- Stops the front edge of a wafer or glass sheet on a scoring table, and shows how wide a piece is being cut off to the left.
- Datum: the cut line is x = 0, left is negative; the sheet's edge rests on y = 0 and the sheet lies at positive y.
- It sits in a slot in the 0.5 mm steel table sheet, on the aluminium plate below. The slot runs from y = 0 to y = -15.3 and from x = -3.25 out to the table's open edge at x = -104.5.
- A cutter holder 5 mm thick, centred on x = 0, passes its inner end.
- Sheets are 0.1 to 3 mm thick.
- Reading in whole millimetres, to at least 90 mm.
- The cut drags the sheet against it with up to 20 N.
- Wiped with isopropanol; 200 needed yearly.

A flat strip does both jobs. I cut it by laser from 2 mm 5052 sheet, 101.25 x 15 mm, and mill the edges, because the rear one squares the wafer. Bedded on the plate, it stands 1.5 mm above the table and catches sheets of every thickness asked for.

The strip is 0.3 mm narrower than its slot, so it can be pushed against the slot's rear edge and inner end while the adhesive sets. Its inner end then lies 0.75 mm clear of the cutter holder. The 20 N drag spreads over 1,500 mm² of bond, about 0.01 MPa, so no screws are needed.

The marks are engraved 0.3 mm deep and 0.25 mm wide, starting at the edge that the sheet touches. They run from 4 to 100 mm, in three lengths for ones, fives and tens. Below 4 mm there is no room beside the gap.

The part in build123d (millimetres):

```python
"""Left rule."""

from build123d import *

PLATE = 210
PLATE_CHAMFER = 0.5
FACING = PLATE - 2 * PLATE_CHAMFER
RULE_W = 15
RULE_T = 2
RULE_GAP = 6.5  # the cutter holder's gap, centred on x = 0; the strip starts at half of it
TICK_W, TICK_DEPTH = 0.25, 0.3
RULE_TICKS = [(mm, 7 if mm % 10 == 0 else 6 if mm % 5 == 0 else 4.5) for mm in range(4, 101)]
UP = (Align.CENTER, Align.CENTER, Align.MIN)
side = -1

with BuildPart() as strip:
    with Locations((side * (FACING + RULE_GAP) / 4, -RULE_W / 2)):
        Box((FACING - RULE_GAP) / 2, RULE_W, RULE_T, align=UP)
    with BuildSketch(Plane.XY.offset(RULE_T)):
        for mm, length in RULE_TICKS:
            with Locations((side * mm, -length / 2)):
                Rectangle(TICK_W, length)
    extrude(amount=-TICK_DEPTH, mode=Mode.SUBTRACT)

result = strip.part
```
